A keyed, straight-toothed pinion slides onto a gearbox shaft and drives a rack. This part keeps it from working off the shaft.

- Shaft: 25 mm diameter, M6 thread in its end. The end lies 1 mm inside the pinion's hub.
- Hub: its face is the floor of a recess 34 mm in diameter and 7 mm deep, with a 0.8 mm corner fillet. The bore's lead-in opens to 27 mm at that face.
- Another part passes close over the pinion, so nothing may stand out of the recess, screw head included.
- No steady axial load; vibration and frequent reversals.
- Quantity: 80 a year.

Since the shaft ends 1 mm inside the hub, a flat disc under an M6 screw presses on the hub and not on the shaft. That is all the clamping a straight-toothed pinion needs.

The disc is 32 mm across, so it bears on the ring outside the 27 mm lead-in. Its 0.5 mm edge chamfer helps it past the fillet in the recess. At 3 mm thick it leaves 4 mm for the head; an M6 button head is 3.3 mm high and ends 0.7 mm below the rim. A socket cap head, 6 mm high, would stand out.

The hole is 6.6 mm. I have it turned from S235 bar, chamfered on all edges and blackened, because paint under a clamped face would settle.

Tighten the screw to 3 Nm only, with thread locker against the vibration. That gives 2.5 to 3 kN, plenty where no steady axial load acts. The usual 10 Nm for an M6 would give about 9 kN, too much for this disc: between the rim of the screw head and the edge of the lead-in the lever is 8.25 mm, and the disc, 12.7 mm wide from hole to rim, yields right through at 2π × 235 × 3²/4 × 12.7 / 8.25 = 5100 N. It would then dish toward the shaft end.

The model, in build123d:

```python
"""Rack washer."""

from build123d import *

CLEAR = {4: 4.5, 5: 5.5, 6: 6.6, 8: 9, 10: 11, 12: 13.5}  # ISO 273, medium
RACK_WASHER = (32, CLEAR[6], 3)
CUT = Mode.SUBTRACT
ON_BASE = (Align.CENTER, Align.CENTER, Align.MIN)


def rod(d, z0, z1, mode=Mode.ADD):
    with Locations((0, 0, min(z0, z1))):
        Cylinder(d / 2, abs(z1 - z0), align=ON_BASE, mode=mode)


def ring(outside, bore, length, edge=0.5):
    with BuildPart() as part:
        rod(outside, 0, length)
        rod(bore, 0, length, CUT)
        chamfer(part.edges().filter_by(GeomType.CIRCLE), edge)
    return part.part


result = ring(*RACK_WASHER)
```
